Under each fork of a pallet truck, a two-roller bogie rocks on the end of a lever. This pin is the pivot between them. Distances are from the fork's centre plane, the same on both sides.

- Bogie plates at 38.5 to 48.5 mm, with PTFE-lined bushes, 20 mm bore and 10 mm long.
- Lever arms at 49.5 to 61.5 mm, bored 20 mm. Weld and paint can add up to 3 mm to their overall width.
- Load: 8 kN upward from the bogie, while it rocks through about 48 degrees.
- The fork's inner walls stand at 74 mm. With the forks fully raised, the pivot hangs clear below them.
- Yearly need: 400. The pin must come out again for service, near a dusty floor.

Half of the 8 kN crosses from plate to arm at each end, over 12 mm between their middles. That bends the pin with 4,000 × 12 = 48 N m, or 61 MPa in a 20 mm shaft. Strength is therefore no problem; the surface in the bushes decides. The pin is hardened shaft steel, turned and ground to 19.95 mm, which leaves 0.05 mm of play. Bush pressure is 4,000/(20 × 10) = 20 MPa.

A groove for a standard 20 mm circlip at each end holds it without a head, so it can leave from either side once the forks are raised and propped. With the forks down, the walls keep it in. The grooves' inner faces are 126 mm apart: 123 across the arms and 3 for weld and paint. Shims take up what is left.

At 135 mm overall, the pin stays 6.5 mm clear of each fork wall. Chamfers of 1 mm lead it into the bushes.

The model, in CadQuery:

```python
"""Bogie pin."""

import cadquery as cq

SLAB = 10
HEAVY = 12
PIN = 20
PLAY = 0.05
CLIP = {12: (11.5, 1), 20: (19, 1.2), 22: (21, 1.2), 25: (23.9, 1.2)}  # DIN 471: groove, ring
ROLLER_W = 75
LEVER_PLAY, END_FLOAT = 1, 3  # room for plate, weld and paint: inside a lever, between a pin's circlips
BOGIE_IN = ROLLER_W / 2 + 1
LEVER_IN = BOGIE_IN + SLAB + LEVER_PLAY
LEVER_OUT = LEVER_IN + HEAVY

PIN_END = 4.5
d = PIN
grip = 2 * LEVER_OUT + END_FLOAT
play = PLAY

groove, t = CLIP[d]
shaft = (
    cq.Workplane("XY", origin=(0, 0, -grip / 2 - PIN_END))
    .circle((d - play) / 2)
    .extrude(grip + 2 * PIN_END)
    .faces("<Z or >Z")
    .edges()
    .chamfer(1)
)
for z in (grip / 2, -grip / 2 - t - 0.1):
    ring = cq.Workplane("XY", origin=(0, 0, z)).circle(d).circle(groove / 2).extrude(t + 0.1)
    shaft = shaft.cut(ring)

result = shaft
```
